- Cover over the battery bay in an aircraft's boom, opened at every battery change, without tools.
- Datum: front edge of the opening and the crown of the boom.
- The opening is 102 mm wide and 323 mm long, with 24 mm corners. The boom is 117 mm wide and arched; the cover continues its surface.
- A ledge runs round the opening, 1.65 mm under the outer surface and 2 mm thick. At the rear it reaches 7 mm into the opening.
- A bridge crosses at 35 mm, its top 11 mm below the crown, with an M5 thread for a thumb screw. The screw's head is 20 mm across and 4 mm high, and must not stand out into the air.
- Suction at 120 km/h: about 22 N. Rotor wash, rain and sun.
- 80 a year.

One screw and a hook are the quickest fastening for 22 N. The rear end tucks in first, then the thumb screw pulls down the front. Hook, hollow and curved skin in one piece suit sintered PA12, filled and painted; a laminate would need them bonded on.

The skin is 1.5 mm thick and follows the boom, with 0.7 mm of gap at the front and sides as seen from above, and 1.5 mm at the rear; on the steep flanks the edges lie 2 mm apart. At the rear a tongue 28 mm wide lies 2.6 mm under the skin, so the 2 mm ledge fits between them with some play for tilting the hatch in. It holds over 6 mm.

The rear gap is wider because of the sun. At 45 K above the workshop, the 287 mm of nylon behind the screw grow by 287 x 0.0001 x 45 = 1.3 mm, and the carbon boom hardly at all; a gap like that at the sides and the play in the screw's hole would give only 0.7 + 0.3 = 1.0 mm. So the skin ends 0.8 mm further forward, and its gap of 1.5 mm takes the growth without the play. The rear corners move forward with the edge; a straight cut would leave them about 0.7 mm.

The hollow for the screw is D-shaped, 58 by 70 mm, room for two fingers. Its floor lies 9 mm below the crown, so the head stays 5 mm under the surface, and its 2 mm thickness rests on the bridge. The screw is at the upwind end: if someone forgets it, the air can lift the hatch. So the check before each flight must include a twist at the screw's head, in the tightening direction: it must lie on the hollow's floor, and must not turn any further. A pull would not find a screw that was only started.

The model, in OpenSCAD:

```openscad
// Boom hatch. y runs forward and z up; the opening's front edge lies on y = -973, the boom's crown on z = 535.

$fn = 192;

DRAFT = 3;
SKIN = 1.5;
BOOM_Z = 437;       // widest line
BOOM_HALF = 58.5;   // half width
BOOM_TOP = 535;
BOOM_FULLNESS = 4;
BOOM_HATCH = [102, 973, 1296];  // width, front, rear
HATCH_RADIUS = 24;
LATCH = [58, 985, 1055];        // width, front, rear
LATCH_SCREW = 1008;
LATCH_Z = 526;
eps = 0.01;

// A point of the skin: the angle runs from the right rim (0) to the left one (180).
function hull_point(angle) =
    let (c = cos(angle), s = sin(angle),
         r = pow(pow(abs(c), BOOM_FULLNESS) + pow(abs(s), BOOM_FULLNESS), -1 / BOOM_FULLNESS),
         high = BOOM_TOP - BOOM_Z)
    [(BOOM_HALF - tan(DRAFT) * high * r * s) * r * c, BOOM_Z + high * r * s];

skin = [for (k = [0 : 360]) hull_point(k / 2)];

rear = BOOM_HATCH[2];
tongue = BOOM_TOP - SKIN - 2.6;
edge = lookup(BOOM_HATCH[0] / 2 - 0.7, skin) - 0.3;

// A box between two offsets, two stations and two heights.
module block(x, stations, z) {
    translate([x[0], -stations[1], z[0]])
        cube([x[1] - x[0], stations[1] - stations[0], z[1] - z[0]]);
}

module prism(low, high) {
    translate([0, 0, low])
        linear_extrude(high - low)
            children();
}

// The opening's outline less a gap all round, and less some room for growth at the rear.
module boom_hatch_plan(gap, growth = 0) {
    radius = HATCH_RADIUS - gap;
    translate([0, -(BOOM_HATCH[1] + rear - growth) / 2])
        offset(r = radius)
            offset(delta = -radius)
                square([BOOM_HATCH[0] - 2 * gap, rear - BOOM_HATCH[1] - growth - 2 * gap], center = true);
}

// The D-shaped hollow round the hatch's thumb screw.
module latch_plan(gap) {
    half = LATCH[0] / 2 - gap;
    aft_radius = half - 1;
    front_radius = 4 - gap;
    hull()
        for (side = [-1, 1]) {
            translate([side * (half - aft_radius), -LATCH[2] + gap + aft_radius])
                circle(aft_radius);
            translate([side * (half - front_radius), -LATCH[1] - gap - front_radius])
                circle(front_radius);
        }
}

// The upper half of the boom's even section, at a depth under its skin.
module hatch_bar(inset, length = 500) {
    translate([0, -(BOOM_HATCH[1] + rear) / 2, 0])
        rotate([90, 0, 0])
            linear_extrude(length, center = true)
                offset(delta = -inset)
                    polygon(skin);
}

module hatch() {
    difference() {
        union() {
            intersection() {
                union() {
                    difference() {
                        prism(edge, 600) boom_hatch_plan(0.7, 0.8);  // a gap of 1.5 at the rear, where the nylon grows in the sun
                        hatch_bar(SKIN);
                    }
                    prism(LATCH_Z - 2, 600) latch_plan(-1.5);
                    block([-14, 14], [rear - 22, rear - 12], [tongue - 2.5, 600]);
                }
                hatch_bar(0);
            }
            block([-14, 14], [rear - 13, rear - 1], [tongue - 2.5, tongue]);  // tongue under the rear lip
        }
        prism(LATCH_Z, 600) latch_plan(0);
        translate([0, -LATCH_SCREW, LATCH_Z - 3])
            cylinder(r = 2.8, h = 3 + eps);
    }
}

hatch();
```
